Design the driven axle of a rail carriage. Take x from the middle of the carriage.

Two sealed ball bearings, 15 × 32 × 9, sit in the gear case with their outer faces at x ±65. A drive wheel goes on each end: tread centre at ±91, with a blind 15 mm bore from ±72 to ±91.5. Inside the case a spur gear with a 16 mm bore has its tooth faces at −34.9 and −44.9, and its hub runs on to −54.9. The gear is already in the case when the axle is pushed in from the +x side, and the bearings follow.

In the worst case one wheel carries the whole 170 N. The wheels slip at 0.9 N·m. Speed is under 4 r/min, in both directions. Yearly need: 3,000.

The order of assembly shapes this shaft. The gear's 16 mm bore has to pass over the 15 mm bearing seat, so the axle steps up from the left end: 15, 16, then 18.5 mm. The last step, at x −34.9, is the shoulder that stops the gear.

It is C45, turned between centres and ground where bearings and gear sit. The bearing seats are 0.01 mm over size for a light press. Circlip grooves just outside the bearings hold the axle endways.

Three 4 mm cross holes, at x ±78 and −49.9, pin the wheels and the gear hub. Pins drive both ways without a keyway.

Length is 181 mm, which leaves 1 mm at the bottom of each wheel's bore. The worst bending is at the gear's pin hole: at most 170 N × 30.5 mm over about 230 mm³, or 23 MPa, far below what C45 bears.

CAD program (CadQuery, mm):

```python
"""Axle, drawn along z: z here is the brief's x, from the middle of the carriage."""

import math
import cadquery as cq

SLIP = 0.03  # ground shafts in reamed hubs, off the shaft
SEAT_K6 = 0.01
TRACK = 91  # half the gauge
WHEEL_PIN = 13
AXLE_GEAR_WIDTH = 10
HUB_PIN = 5
AXLE_SEAT_D = 16
AXLE_BODY_D = 18.5
BEARING_X = 65
BEARINGS = {"6000": (10, 15.1, 26, 8), "6002": (15, 20.4, 32, 9)}  # bore, inner ring, outside, width
SPINDLE_AT = (-40, -83)
CLUTCH_SWING = 90
CRANK_R = 8
CLUTCH_TRAVEL = 2 * CRANK_R * math.sin(math.radians(CLUTCH_SWING / 2))
SHIFT_X = SPINDLE_AT[0] - CLUTCH_TRAVEL / 2
SPUR_X = SHIFT_X + 5.8


def turn(section):
    """Revolves a half section, given as (diameter, z) corners, about the z axis."""
    corners = [(d / 2, z) for d, z in section]
    return cq.Workplane("XZ").polyline(corners).close().revolve(360, (0, 0, 0), (0, 1, 0))


def steps(start, *lands, edge=0.5):
    """The half section of a stepped round from z = start through lands (diameter, end z), its ends chamfered."""
    section, z = [], start
    for d, end in lands:
        section += [(d, z), (d, end)]
        z = end
    first, last = lands[0][0], lands[-1][0]
    section = [(first - 2 * edge, start), (first, start + edge), *section[1:-1], (last, z - edge), (last - 2 * edge, z)]
    return section + [(0, z), (0, start)]


CIRCLIPS = {10: 9.6, 12: 11.5, 15: 14.3}  # DIN 471 grooves, 1.1 wide
CIRCLIP_X = BEARING_X + 0.1


def clipped_shaft(bearing, half_length, left_d, shoulder, right_d):
    """Tight under both bearings; it steps up between them, so the gear passes freely over the left bearing's seat and stops at the shoulder."""
    d, *_, width = BEARINGS[bearing]
    groove, land, seat, inner = CIRCLIPS[d], d - SLIP, d + SEAT_K6, BEARING_X - width - 0.5
    middle = (left_d - SLIP, shoulder), (right_d - SLIP, inner)
    return steps(-half_length, (land, -CIRCLIP_X - 1.1), (groove, -CIRCLIP_X), (seat, -inner), *middle, (seat, CIRCLIP_X), (groove, CIRCLIP_X + 1.1), (land, half_length))


AXLE_PINS = [(0, z) for z in (WHEEL_PIN - TRACK, SPUR_X - AXLE_GEAR_WIDTH / 2 - HUB_PIN, TRACK - WHEEL_PIN)]

axle = turn(clipped_shaft("6002", TRACK - 0.5, AXLE_SEAT_D, SPUR_X + AXLE_GEAR_WIDTH / 2, AXLE_BODY_D))
pin_holes = cq.Workplane("XZ").pushPoints(AXLE_PINS).circle(4 / 2).extrude(AXLE_SEAT_D, both=True)

result = axle.cut(pin_holes)
```
